One of the posts behind our robot's service panel has to come out, so that the battery can slide past. It needs a foot that makes it removable. 800 a year.

The post is a 25 × 25 mm steel tube with 4 mm corner radii. Its front face is y = 0, its middle x = 0, and the bay lies toward +y. It stands in an open notch, 25.2 mm wide, of an 8 mm steel plate, which is powder-coated. The foot joins the post for good and sits on the plate's top. Two M5 threads in the plate are at x = ±24 mm, y = 35 mm; the screw heads are 9.5 mm across.

A person leaning on the panel pushes the post inward with 100 N, 279 mm above the plate's top. The bay is humid.

The push makes 100 × 0.279 = 27.9 N m, which tips the foot over its rear edge while the screws hold it down. A flat plate does this with no bends, so I cut it by laser from 5 mm S235, weld it to the post and powder-coat both together. Coats of about 0.07 mm on both sides of the post and of the notch take 0.28 mm, but a 25.2 mm notch leaves only 0.2 mm, and the post would jam in it. So I ask the plate's designer to cut this notch 26 mm wide, which leaves 0.72 mm of play under the coats. The screws then place the post, and the foot still reaches 22 mm past the notch on each side.

The outline is 70 × 42 mm, with a 25.2 mm wide slot that takes the post from three sides. It begins at y = 4 mm, where the tube's corner radius ends and the side welds find a flat face. The screw holes are 5.5 mm and lie 11 mm from the side and rear edges.

The weakest section runs through the holes: 59 mm of width at 5 mm has a modulus of 246 mm³, which gives 113 MPa against a yield of 235. The screws share 27.9 / 0.011 = 2,540 N. Between post and screw heads about 12 mm stays free for the weld.

CAD program (FreeCAD, mm):

```python
"""Post foot. z = 0 is the floor; the plate's top lies at z = 297."""

import FreeCAD as App
import Part
from FreeCAD import Vector

SIDES = (1, -1)  # left, right
PLATE_TOP = 297
TAB_PLAY = 0.2
POST = 25
POST_R = 4
POST_FOOT, POST_FOOT_PITCH = (70, 42, 5), 48  # the right post is screwed down; without it the battery slides out to that side


def holes(shape, points, diameter):
    """Cuts round holes in the shape in hand."""
    return shape.cut([Part.makeCylinder(diameter / 2, POST_FOOT[2], Vector(x, y, PLATE_TOP)) for x, y in points])


FOOT_HOLES = [(s * POST_FOOT_PITCH / 2, POST + 10) for s in SIDES]

foot = Part.makeBox(*POST_FOOT, Vector(-POST_FOOT[0] / 2, POST_R, PLATE_TOP))
corners = [e for e in foot.Edges if abs(e.tangentAt(e.FirstParameter).z) > 0.9]
foot = foot.makeFillet(8, corners)
width = POST + TAB_PLAY
foot = foot.cut(Part.makeBox(width, POST, POST_FOOT[2], Vector(-width / 2, 0, PLATE_TOP)))
foot = holes(foot, FOOT_HOLES, 5.5)

result = foot
Part.show(result)
```
